To feed powder from an upturned bottle in small, even amounts, a screw turns in the bottle's holder. The same piece shuts the outlet. Heights are from the upper edge of the outlet, a throat 12 across.
- Barrel 18.5 across, from 2 to 29; above it a cone opens to 34 at 41
- A cross pin of 3 at -13.5 drives the screw, with up to 1.4 N m, and lifts it by 4 to open
- Shut, nothing may trickle out
- A bent wire of 3 is welded into the top, on the axis, to stir the powder
- Salts and buffer powders; taken out and washed
- 360 a year

Salts and washing call for 316 stainless. The piece is turned from bar, with its flights milled by a disc while the bar is still thick and stiff.

The flights are 18 across on a core of 8, with a lead of 8. They run from 11 to 43, so the lower part meters in the barrel and the upper part draws powder from the cone. A disc 4 wide cuts a groove that widens outward, from which powder comes away easily.

Below them a 45-degree plug, 14 across, closes on the throat's edge. Lifted by 4 it opens a gap of 4 x sin 45° = 2.8.

The stem is 6 across, to leave the throat free. At its cross hole 1.4 N m gives about 57 MPa of shear: 1,400 / (π x 6³/16 - 3 x 6²/6). That is safe for this steel.

A hole of 3.1, 8 deep, takes the wire.

The model, in build123d:

```python
"""Dosing screw. Here z = 0 is the lower end of the stem; the throat's edge, when shut, is at z = 17."""

import math
from functools import cache
from build123d import *

UP = (0, 0, 1)
RIGHT = (1, 0, 0)
CUT = Mode.SUBTRACT
GATE_PIN = (3, 30)
GATE_PIN_Z = 3.5
AGITATOR_D = 3
AGITATOR_SOCKET = 8
AUGER_D, AUGER_CORE, AUGER_LEAD, AUGER_FLIGHTS = 18, 8, 8, (28, 60)
AUGER_CUTTER, AUGER_ROOT, AUGER_START = 50, 4, 21  # the groove is thread-milled: diameter and width of the disc, and its lowest place


def seat(at, way, turn=0):
    """A place whose z points the given way; its x points right if that way is upright, else up."""
    return Location(Plane(at, x_dir=UP if abs(way[2]) < 0.5 else RIGHT, z_dir=way)) * Rot(0, 0, turn)


def corners(points):
    """The edges (start, middle of an arc or None, end) of a closed outline. A third value rounds that corner or, if negative, chamfers it."""
    ends = []
    for before, here, after in zip(points[-1:] + points[:-1], points, points[1:] + points[:1]):
        p, size = Vector(here[:2]), here[2] if len(here) > 2 else 0
        a, b = (Vector(before[:2]) - p).normalized(), (Vector(after[:2]) - p).normalized()
        half = math.radians(a.get_angle(b)) / 2
        back = size / math.tan(half) if size > 0 else -size
        ends.append((p + a * back, p + (a + b).normalized() * (size / math.sin(half) - size) if size > 0 else None, p + b * back))
    edges = [edge for corner, following in zip(ends, ends[1:] + ends[:1]) for edge in (corner, (corner[2], None, following[0]))]
    return [edge for edge in edges if (edge[0] - edge[2]).length > 1e-4]


def outline(points, plane=Plane.XY):
    return plane * Face(Wire([Edge.make_line(a, b) if m is None else Edge.make_three_point_arc(a, m, b) for a, m, b in corners(points)]))


def rods(d, points, way, length, mode=Mode.ADD):
    with Locations(*[seat(p, way) for p in points]):
        Cylinder(d / 2, length, align=(Align.CENTER, Align.CENTER, Align.MIN), mode=mode)


def holes(d, points, way, depth):
    rods(d, points, way, depth, CUT)


def turned(profile, mode=Mode.ADD):
    """A profile of (radius, z) points, revolved about z."""
    revolve(outline(profile, Plane.XZ), Axis.Z, mode=mode)


THROAT_Z = 17
AUGER = [  # stem, plug, relief, flights
    (0, 0), (3, 0, -0.4), (3, THROAT_Z - 3), (7, THROAT_Z + 1), (7, THROAT_Z + 2), (3.7, THROAT_Z + 2),
    (3.7, AUGER_FLIGHTS[0]), (AUGER_D / 2, AUGER_FLIGHTS[0], -2), (AUGER_D / 2, AUGER_FLIGHTS[1], -2), (0, AUGER_FLIGHTS[1]),
]
AGITATOR_HOLE, AGITATOR_Z = AGITATOR_D + 0.1, AUGER_FLIGHTS[1] - AGITATOR_SOCKET
AUGER_ORBIT = (AUGER_CORE + AUGER_CUTTER) / 2


def auger_groove():
    """The section that a disc leaves as it circles down the helix: it widens from the root outward."""
    flank = []
    for step in range(9):
        r = AUGER_CORE / 2 + ((AUGER_D - AUGER_CORE) / 2 + 1) * (step / 8) ** 2
        angle = math.acos(min((AUGER_ORBIT**2 + r**2 - (AUGER_CUTTER / 2) ** 2) / (2 * AUGER_ORBIT * r), 1))
        flank.append((r, AUGER_LEAD * angle / math.tau))
    low, high = [Vector(r, 0, -wider) for r, wider in flank], [Vector(r, 0, AUGER_ROOT + wider) for r, wider in flank]
    return Face(Wire([Edge.make_spline(low), Edge.make_line(low[-1], high[-1]), Edge.make_spline(high[::-1]), Edge.make_line(high[0], low[0])]))


@cache
def make_dosing_screw():
    one_turn = Solid.sweep(auger_groove(), Wire(Edge.make_helix(AUGER_LEAD, AUGER_LEAD, AUGER_CORE / 2)), is_frenet=True)
    with BuildPart() as p:
        turned(AUGER)
        for z in range(AUGER_START, AUGER_FLIGHTS[1], AUGER_LEAD):
            add(Pos(0, 0, z) * one_turn, mode=CUT)
        turned([(0, AGITATOR_Z - 0.3 * AGITATOR_HOLE), (AGITATOR_HOLE / 2, AGITATOR_Z), (AGITATOR_HOLE / 2, AUGER_FLIGHTS[1]), (0, AUGER_FLIGHTS[1])], CUT)
        holes(GATE_PIN[0], [(-AUGER_CORE / 2, 0, GATE_PIN_Z)], RIGHT, AUGER_CORE)
    return p.part


result = make_dosing_screw()
```
